- Roof of a diaphragm pumping chamber and floor of the filter housing above it. Datum: centre of the lower face, z = 0.
- Below: a film clamped against a body with an 80 mm seat. The chamber is 69 mm across, and the film must swing up by 8.1 mL. An O-ring of 69 x 1.5 mm seals here.
- A 2 mm pin at (38.9, 0) stops rotation.
- A clamping ring with a 70.5 mm hole presses down at z = 4.5.
- Above: a shell with an M65 x 1 male thread. Its nose, 58.5 mm across and 1.2 mm long, carries an O-ring of 58 x 1.5 mm. Its bore is 56 mm.
- The filter's 22 mm foot needs centring.
- Tube stubs at z = 18.5, at 171° (to the chamber) and 207° (to the filter housing): M8 x 0.75 noses, 8.3 mm long, with 11 mm collars.
- Photoresist, PGMEA; 8 bar at worst.
- 300 a year.

Resist wets this part on both sides, so it is 316L, turned from a slug in two chuckings, with ports and notch milled.

The underside is a 5.6 mm dome with a small flat in the middle and a tangent blend at the rim. It holds just over 9.5 mL, so the film doesn't reach it at 8.1 mL. A groove 1.2 mm deep squeezes the O-ring 20%.

The 70 mm body passes the clamping ring, which bears on a 4.5 mm flange. The housing's floor is at z = 25.5, 3 mm above the stubs' threads. One port meets a central hole down to the dome; the other meets a hole up through the floor, 22 mm off centre, clear of the filter's foot.

The shell's nose butts on the floor, which fixes its O-ring's squeeze at 20%. A coned recess, 2 mm deep, centres the filter. Above a relief there are 5.9 mm of M65 thread.

CAD program (build123d, mm):

```python
"""Tower base."""

from collections import namedtuple
from math import cos, radians, sin, tan
from build123d import *

RELIEF = 2
Nose = namedtuple("Nose", "d pitch core relief thread_end tap depth land gland")
STUB_NOSE = Nose(8, 0.75, 7, 1.2, 6, 7.15, 8.3, 4.6, 0.8)  # O-ring 4.5 x 1
HEAD_D = 80
HEAD_T = 4.5
KEY_R = 38.9
NOTCH = 2.5
DISH_D = 69
DISH_FLOOR = 12
DISH_BLEND = 20
DISH_H = 5.6
RIM_GROOVE, GROOVE_W, GROOVE_H = 71.8, 2.1, 1.2  # O-rings 69 x 1.5, stretched 1% so that they stay in
BASE_D, BASE_H, BASE_FLOOR, PORT_Z, FEED_PORT, BOWL_PORT, BOWL_R = 70, 34.5, 25.5, 18.5, 171, 207, 22
SHELL_D = 65
SHELL_GLAND = 62.7
FILTER_FOOT = 22
FILTER_SUNK = 2
BOSS_SPOT = 12
BOSS_SUNK = 1.2
STUB_BORE = 3.2
CUT = Mode.SUBTRACT
UP = (Align.CENTER, Align.CENTER, Align.MIN)
FLIP = Rot(180, 0, 0)


def polar(d, *angles, at=(0, 0)):
    return [(at[0] + d / 2 * cos(radians(a)), at[1] + d / 2 * sin(radians(a))) for a in angles]


def frame(origin, z, x=None):
    return Plane(origin, x_dir=x, z_dir=z).location


def rod(d, z0, z1, mode=Mode.ADD):
    with Locations((0, 0, min(z0, z1))):
        Cylinder(d / 2, abs(z1 - z0), align=UP, mode=mode)


def cone(d0, z0, d1, z1, mode=Mode.ADD):
    with Locations((0, 0, z0)):
        Cone(d0 / 2, d1 / 2, z1 - z0, align=UP, mode=mode)


def turned(*points, mode=Mode.ADD):
    """Revolves an outline of (diameter, z) about z."""
    with BuildSketch(Plane.XZ) as section:
        Polygon(*[(d / 2, z) for d, z in points], align=None)
    revolve(section.sketch, Axis.Z, mode=mode)


def drilled(d, depth):
    """A blind hole with its point, down from the current places."""
    rod(d, -depth, 0, CUT)
    cone(0, -depth - d / 2 / tan(radians(59)), d, -depth, CUT)


def nose_socket(nose):
    rod(nose.d, -nose.tap, 0, CUT)
    rod(nose.d - nose.pitch, -nose.depth, 0, CUT)


def rim_groove(z0, z1):
    inner, outer = RIM_GROOVE - GROOVE_W, RIM_GROOVE + GROOVE_W
    turned((inner, z0), (outer, z0), (outer, z1), (inner, z1), mode=CUT)


def dish(rim_z, rise):
    """Half of the pumping chamber: a small flat, a dome and a blend into the rim, all tangent."""
    span = (DISH_D - DISH_FLOOR) / 2
    share = 2 * DISH_BLEND * abs(rise) / (span**2 + rise**2)
    foot, knee, edge = (DISH_FLOOR / 2, rim_z + rise), (DISH_D / 2 - share * span, rim_z + share * rise), (DISH_D / 2, rim_z)
    with BuildSketch(Plane.XZ) as section:
        with BuildLine():
            Polyline(edge, (0, rim_z), (0, rim_z + rise), foot)
            TangentArc(foot, knee, tangent=(1, 0))
            TangentArc(edge, knee, tangent=(-1, 0))
        make_face()
    revolve(section.sketch, Axis.Z, mode=CUT)


NOTCH_R = KEY_R + 0.1


def notch(side):
    with BuildSketch() as s:
        SlotCenterPoint((side * (NOTCH_R + NOTCH), 0), (side * NOTCH_R, 0), NOTCH)
    extrude(s.sketch, HEAD_T, dir=(0, 0, 1), mode=CUT)


BASE_PORTS = [Rot(0, 0, a) * frame((BASE_D / 2, 0, PORT_Z), (1, 0, 0), (0, 0, 1)) for a in (FEED_PORT, BOWL_PORT)]


def chamber(key_side):
    """The flange and the upper half of the pumping chamber."""
    rod(HEAD_D - 0.1, 0, HEAD_T)
    dish(0, DISH_H)
    rim_groove(0, GROOVE_H)
    notch(key_side)


def stub_port(depth):
    rod(BOSS_SPOT, -BOSS_SUNK, 1.5, CUT)
    drilled(STUB_BORE, depth)
    with Locations((0, 0, -BOSS_SUNK)):
        nose_socket(STUB_NOSE)


BASE_LEDGE = BASE_FLOOR + GROOVE_H - 0.1  # the shell seats on its nose

with BuildPart() as p:
    rod(BASE_D, 0, BASE_H)
    chamber(1)
    rod(SHELL_GLAND, BASE_FLOOR, BASE_H, CUT)
    rod(SHELL_D, BASE_LEDGE, BASE_H, CUT)
    rod(SHELL_D + 0.5, BASE_LEDGE, BASE_LEDGE + RELIEF, CUT)
    cone(FILTER_FOOT + 0.5, BASE_FLOOR - FILTER_SUNK, FILTER_FOOT + 0.5 + 2 * FILTER_SUNK, BASE_FLOOR, CUT)  # centres the cartridge
    with Locations(BASE_PORTS[0]):  # to the feed chamber
        stub_port(BASE_D / 2)
    with Locations(FLIP):
        drilled(STUB_BORE, PORT_Z + STUB_BORE / 2)
    with Locations(BASE_PORTS[1]):  # to the filter bowl
        stub_port(BASE_D / 2 - BOWL_R)
    with Locations((*polar(2 * BOWL_R, BOWL_PORT)[0], BASE_FLOOR)):
        drilled(STUB_BORE, BASE_FLOOR - PORT_Z + STUB_BORE / 2)

result = p.part
```
